- The beam ties a crawler's front frame and its tool carrier to the hull.
- Datum: the hull's flat front face, 118 mm wide, on the centre line; heights are from the ground.
- Hull threads: M6 at 18 mm each side, 43 mm high; M4 at 53 mm each side, 68 mm high.
- The carrier's rear face lies 32 mm ahead of the hull. The M6 screws hold it too and pass through the beam.
- Frame plates lie against the beam's ends, 59 mm out each side. Each takes M5 screws at two points: 24 mm ahead and 43 mm high, 18 mm ahead and 103 mm high.
- Two struts pass 32 to 38 mm out each side, above 53.5 mm.
- Load: 400 N upward at the frame's handle, 195 mm ahead of the hull; 20 N of tools.
- Wet, gritty.
- 60 a year.

With only its lower screw, each frame plate could turn about it. So the beam's ends rise as uprights to a second screw. The 400 N act 174 mm ahead of the screws, 35 N m a side, and over their 60 mm spacing that becomes about 580 N on each.

Beam and uprights are milled in one piece from 6061-T6 plate, in four set-ups: from the front, the back and each end. The beam is 32 mm deep to meet the carrier and 20 mm high, which leaves 0.5 mm under the struts. The uprights are 12 x 26 mm. A lift presses them against the hull; even without that support they would see under 40 MPa at the M4 hole, 35 mm below the upper screw.

Three windows through the beam take out weight and leave 3 mm above and below. Between them stand solid 14 mm blocks round the M6 screws, which clamp carrier and beam to the hull. The beam's front corners have 2 mm chamfers, to help the frame slide on. The uprights' outer front edges, which the frame plates also pass, would catch them if left square, so they are chamfered too: by only 1 mm, as the M4 screws' counterbores begin 2 mm in.

The part in CadQuery (millimetres):

```python
"""Cross beam. The nose points to -y and z is the height from the ground; the hull's front face, the datum, lies at y = -44. The cheeks are the frame's plates."""

import cadquery as cq

SIDES = (1, -1)  # left, right
PITCH = {2: 0.4, 2.5: 0.45, 3: 0.5, 4: 0.7, 5: 0.8, 6: 1, 8: 1.25, 10: 1.5}  # ISO coarse
CLEARANCE = {2: 2.4, 2.5: 2.9, 3: 3.4, 4: 4.5, 5: 5.5, 6: 6.6}  # ISO 273 medium
COUNTERBORE = {3: 6, 4: 8, 5: 10, 6: 11}
HULL_X = 59
HULL_FRONT = -44
TOP_KNOB = (-62, 103)
LOW_KNOB = (-68, 43)
BEAM_FRONT, BEAM_Z, BEAM_H, BEAM_SCREW_X, BEAM_LEAD = -76, 43, 20, 18, 2
UPRIGHT_X, UPRIGHT_FRONT, UPRIGHT_TOP, UPRIGHT_SCREW_Z, UPRIGHT_SINK, UPRIGHT_LEAD = 47, -70, 110, 68, 9, 1  # the beam's ends rise behind the cheeks


def tap(d, depth):
    """A blind thread along -x; the core hole runs on for two pitches and ends in the drill's point."""
    core, end = d - PITCH[d], depth + 2 * PITCH[d]
    return (
        cq.Workplane("XY", origin=(HULL_X, *LOW_KNOB))
        .polyline([(0, 0), (0, d / 2), (-depth, d / 2), (-depth, core / 2), (-end, core / 2), (-end - 0.18 * core, 0)])
        .close()
        .revolve(360, (0, 0, 0), (1, 0, 0))
    )


def make_cross_beam():
    low, high, deep = BEAM_Z - BEAM_H / 2, BEAM_Z + BEAM_H / 2, HULL_FRONT - BEAM_FRONT

    # each cheek is screwed to it at top and bottom
    beam = (
        cq.Workplane("XY", origin=(0, (BEAM_FRONT + HULL_FRONT) / 2, BEAM_Z))
        .box(2 * HULL_X, deep, BEAM_H)
        .edges("|Z and <Y")
        .chamfer(BEAM_LEAD)
    )
    half = [(HULL_X, low), (HULL_X, UPRIGHT_TOP), (UPRIGHT_X, UPRIGHT_TOP), (UPRIGHT_X, high)]
    uprights = (
        cq.Workplane("XZ", origin=(0, HULL_FRONT, 0))
        .polyline(half + [(-x, z) for x, z in reversed(half)])
        .close()
        .extrude(HULL_FRONT - UPRIGHT_FRONT)
        .edges("|Y")
        .edges(">>Z[1]")
        .fillet(4.5)
        .edges("|Y and >Z")
        .chamfer(2)
    )
    beam = beam.union(uprights)

    # the cheeks slide on over these edges
    lead = (
        cq.Workplane("XY", origin=(0, 0, high))
        .polyline([(HULL_X, UPRIGHT_FRONT), (HULL_X, UPRIGHT_FRONT + UPRIGHT_LEAD), (HULL_X - UPRIGHT_LEAD, UPRIGHT_FRONT)])
        .close()
        .extrude(UPRIGHT_TOP - high)
    )
    beam = beam.cut(lead).cut(lead.mirror("YZ"))

    inner, outer = BEAM_SCREW_X + 7, UPRIGHT_X - 4
    windows = (
        cq.Workplane("XZ", origin=(0, HULL_FRONT, BEAM_Z))
        .rect(2 * (BEAM_SCREW_X - 7), BEAM_H - 6)
        .pushPoints([(s * (inner + outer) / 2, 0) for s in SIDES])
        .rect(outer - inner, BEAM_H - 6)
        .extrude(deep)
        .edges("|Y")
        .fillet(4.5)
    )
    beam = beam.cut(windows)

    beam = (
        beam.copyWorkplane(cq.Workplane("XZ", origin=(0, BEAM_FRONT, 0)))
        .pushPoints([(s * BEAM_SCREW_X, BEAM_Z) for s in SIDES])
        .hole(CLEARANCE[6])
        .copyWorkplane(cq.Workplane("XZ", origin=(0, UPRIGHT_FRONT, 0)))
        .pushPoints([(s * (UPRIGHT_X + HULL_X) / 2, UPRIGHT_SCREW_Z) for s in SIDES])
        .cboreHole(CLEARANCE[4], COUNTERBORE[4], UPRIGHT_SINK)
        .copyWorkplane(cq.Workplane("YZ", origin=(HULL_X, 0, 0)))
        .pushPoints([TOP_KNOB])
        .hole(5)
    )

    thread = tap(5, 11.5)
    return beam.cut(thread).cut(thread.mirror("YZ"))


result = make_cross_beam()
```
